A cable harness runs through a robot arm, and next to its shoulder and elbow it must be tied down so that the joint's movement can't drag on the plugs. Two brackets an arm, 3,000 a year.

Each place has a machined seat with two M3 threads 8 mm apart; take the point midway between them as the datum. The harness runs parallel to the line of the threads, with its centre 15 to 16 mm to one side and about 11 mm above the seat. The bundle is 11 to 12 mm across, of fine PTFE-insulated wire and soft air hose. It shifts a little with every move for years, so nothing may chafe it. It is held by an ordinary cable tie.

The load is only the harness's pull and twist; all of it weighs about 0.2 kg. A cover lies 18.5 mm above the seat.

The harness needs a wall to lie against, so this is a plain angle: a foot under the two screws and a leg standing beside the bundle. It is laser-cut from 1.5 mm DC01 and bent once.

The leg's outer face is 9.5 mm from the screws. Half a 12 mm bundle and a little slack put the centre near 15.8 mm. The leg is 16 mm high, 2.5 mm under the cover, and 16 mm wide.

A slot 9 mm long and 6.5 mm high, centred 9.5 mm above the seat, takes the tie, which goes through it and back over the leg's end.

The bend is 1.5 mm inside and 3 mm outside. The foot reaches 4 mm past the screw line, and the screws stay far enough from the bend for their button heads to sit flat. The cut edges are the one thing here that could wear through a wire. Powder draws thin over a sharp edge, so on square edges a coat alone won't guard the bundle. The edges of the leg and of its slot are therefore rounded to 0.5 mm on both faces, and so are the leg's two corners; the rounding runs on round the bend and along the foot's sides. It is done on the flat blank, before bending and coating; a thick powder coat then covers the edges.

The model, in build123d:

```python
"""Cable bracket."""

import math
from dataclasses import dataclass, replace
from build123d import *

STOCK = 1.5
PITCH = {2: 0.4, 2.5: 0.45, 3: 0.5, 4: 0.7, 5: 0.8, 8: 1.25}
CLEARANCE = {2: 2.4, 2.5: 2.9, 3: 3.4, 4: 4.5, 5: 5.5, 8: 9}
COUNTERBORE = {2.5: 5, 3: 6.2, 4: 8, 5: 9.5}
CAP = "ISO4762"
BUTTON = "ISO7380"
SUNK = "ISO10642"
CENTRE, HERE, FLIP = ((0, 0),), Location(), Rot(180, 0, 0)
ON = (Align.CENTER, Align.CENTER, Align.MIN)


def back(x, z=0):
    """On a face that looks along +x; its x is the bracket's y, its y is up."""
    return Plane((x, 0, z), (0, 1, 0), (1, 0, 0)).location


def pair(x, y):
    return (x, -y), (x, y)


def rod(at, d, z0, z1, spots=CENTRE, mode=Mode.ADD):
    """Feature: cylinders from z0 to z1 in the frame at."""
    with Locations(*[at * Pos(x, y, z0) for x, y in spots]):
        Cylinder(d / 2, z1 - z0, align=ON, mode=mode)


def hole(at, d, z0, z1, spots=CENTRE):
    rod(at, d, z0, z1, spots, Mode.SUBTRACT)


@dataclass(frozen=True)
class Cut:
    """Round holes from the face z = 0 of at: drill, tap, ream, bore (H7, with a lead-in), sink (flat floor) or countersink."""
    what: str
    how: str
    at: Location
    d: float
    depth: float
    spots: tuple = CENTRE
    through: bool = False
    fine: float = 0  # the pitch of a fine thread

    @property
    def pilot_depth(self):
        return self.depth + 2 * PITCH[self.d]


def spot_face(what, at, d, spots=CENTRE, rise=STOCK):
    return Cut(what, "sink", at * Pos(0, 0, rise), d, rise, spots)


@dataclass(frozen=True)
class Screws:
    """A screwed joint: a piece of thickness grip lies on the face z = 0 of at; wall is given where the thread runs through."""
    what: str
    at: Location
    spots: tuple
    d: float
    length: float
    grip: float
    wall: float = 0
    kind: str = CAP

    def on(self, place, **changes):
        return replace(self, at=place * self.at, **changes)

    @property
    def tapped(self):
        return Cut(self.what, "tap", self.at, self.d, self.wall or self.length - self.grip + 2 * PITCH[self.d], self.spots, bool(self.wall))

    def holes(self, sunk=0):
        """Clearance holes in the clamped piece, counterbored by sunk."""
        head = self.at * Pos(0, 0, self.grip)
        well = [spot_face(self.what, head, COUNTERBORE[self.d], self.spots, sunk)] if sunk else []
        mouth = [Cut(self.what, "countersink", head, 2.3 * self.d, 0.65 * self.d, self.spots)] if self.kind == SUNK else []
        return [*well, Cut(self.what, "drill", head, CLEARANCE[self.d], self.grip, self.spots, True), *mouth]

    @property
    def holes_from_the_seat(self):
        return Cut(self.what, "drill", self.at * FLIP, CLEARANCE[self.d], self.grip, tuple((x, -y) for x, y in self.spots), True)

    @property
    def places(self):
        return [self.at * Pos(x, y, self.grip) for x, y in self.spots]


ANCHOR_T = 1.5
ANCHOR_W = 16
ANCHOR_FOOT = 4
ANCHOR_LEG = 16
ANCHOR_BACK = 9.5
ANCHOR_SCREWS = Screws("anchor", HERE, pair(0, 4), 3, 6, ANCHOR_T, kind=BUTTON)
ANCHOR_EYE = (9, 6.5, 6.5)  # the slot for a cable tie: length, width, distance from the leg's end
ANCHOR_EDGE = 0.5  # rounds the cut edges beside the harness, so that the powder coat covers them


def angle_bracket(leg, width, screws, foot=ANCHOR_FOOT):
    """Its leg ends at z = leg."""
    t, up = screws.grip, leg > 0
    near, far = (0, t) if up else (t, 0)
    with BuildPart() as piece:
        with BuildSketch(Plane.XZ) as section:
            Polygon((-foot, near), (ANCHOR_BACK, near), (ANCHOR_BACK, leg), (ANCHOR_BACK - t, leg), (ANCHOR_BACK - t, far), (-foot, far), align=None)
            fillet(section.vertices().sort_by_distance((ANCHOR_BACK, near, 0))[0], 2 * t)
            fillet(section.vertices().sort_by_distance((ANCHOR_BACK - t, far, 0))[0], t)
        extrude(amount=width / 2, both=True)
        hole(HERE, CLEARANCE[screws.d], 0, t, screws.spots)
    return piece.part


leg = ANCHOR_LEG

with BuildPart() as piece:
    add(angle_bracket(leg, ANCHOR_W, ANCHOR_SCREWS))
    # The leg's edges above the bend; the rounding runs on along the foot's sides
    fillet([e for e in piece.edges() if e.center().Z > 2 * ANCHOR_T + 0.1], ANCHOR_EDGE)
    with BuildSketch(Plane(back(ANCHOR_BACK, leg - math.copysign(ANCHOR_EYE[2], leg)))):
        SlotOverall(*ANCHOR_EYE[:2])
    extrude(amount=-ANCHOR_T, mode=Mode.SUBTRACT)
    # The slot's edges on both faces of the leg
    fillet([e for face in piece.faces().filter_by(Axis.X) for wire in face.inner_wires() for e in wire.edges()], ANCHOR_EDGE)

result = piece.part
```
